This is the body of the foremost suspension arm on a tracked vehicle, one a side, 120 a year. It swings between two frame plates 36 mm apart.

From the pivot's axis, in mm:

- pivot boss, 24 in diameter, at the datum;
- wheel axle, 18 in diameter, 115 ahead and 60.5 below;
- a spring seat disc, 34 in diameter, with its flat front face 8 behind and its centre 55 above. The spring pushes forward with 500 N at rest and 1.6 kN at the upper end, where a polyurethane buffer adds about 1.2 kN;
- a fixed stop sleeve, 13.9 in diameter, 42 away, 45 degrees below level and ahead. It must end the swing 3 degrees down and 12 up;
- a fixed spacer, 20 in diameter, 40 behind and 9.5 above.

In a turn the ground, 92 below the axle, pushes sideways with up to 470 N. Mud and stones are normal.

Every interface lies in one plane, so the arm can be a flat bell crank, laser-cut from S355. The side push sets its thickness. Across the stop slot about 42 mm of width remains, some 150 mm from the ground contact. There 470 N gives 70 N m: about 156 MPa in 8 mm plate, but 278 in 6 mm, before any kerb is struck. I take 8 mm.

The stop is a curved slot, 14.2 mm wide, centred on the pivot. One sleeve then ends the swing both ways.

The upright that backs the spring seat is 8 mm wide at its top and about 16 at its neck. There spring and buffer, 2.8 kN on a 24 mm lever, give about 200 MPa, which S355 carries. Boss and axle pass through holes 0.2 mm larger than themselves, ready for welding. Toward the spacer the outline reaches only 19 mm back from the pivot, well clear of it.

The model, in build123d:

```python
"""Front arm plate."""

import math
from build123d import *

front_reach = 115
arm_drop = 60.5
crank_high = 55
end_arm_thick = 8  # set by the side load of a turn
arm_droop, arm_swing = 3, 12  # degrees down and up from where the unladen chassis rests: 6 and 25 mm at a wheel
front_lead = -12
stop_radius, stop_angle = 42, -45
seat_flange = 4
boss_d = 24
sleeve_d = 14
sleeve_play = 0.1
axle_d = 18
slide_play = 0.3
reach = front_reach
lead = front_lead
thick = end_arm_thick
tip_drop = 0

pad, top = lead + seat_flange, crank_high + 8
with BuildPart() as part:
    with BuildSketch() as outline:
        Polygon((pad, top), (pad, 31), (-19, 12), (-19, -14), (12, -52), (reach - 2, -arm_drop - 19), (reach + 30, -arm_drop - tip_drop),
                (47, 3), (pad + 17, 28), (pad + 8, top), align=None)
        fillet([v for v in outline.vertices() if v.Y < top - 1], 10)
        Circle(boss_d / 2 + 0.1, mode=Mode.SUBTRACT)
        with Locations((reach, -arm_drop)):
            Circle(axle_d / 2 + 0.1, mode=Mode.SUBTRACT)
        play = math.degrees(slide_play / 2 / stop_radius)
        with BuildLine(mode=Mode.PRIVATE) as way:
            CenterArc((0, 0), stop_radius, stop_angle + arm_droop - play, 2 * play - arm_droop - arm_swing)
        SlotArc(way.edge(), sleeve_d - sleeve_play + slide_play, mode=Mode.SUBTRACT)
    extrude(amount=thick / 2, both=True)

result = part.part
```
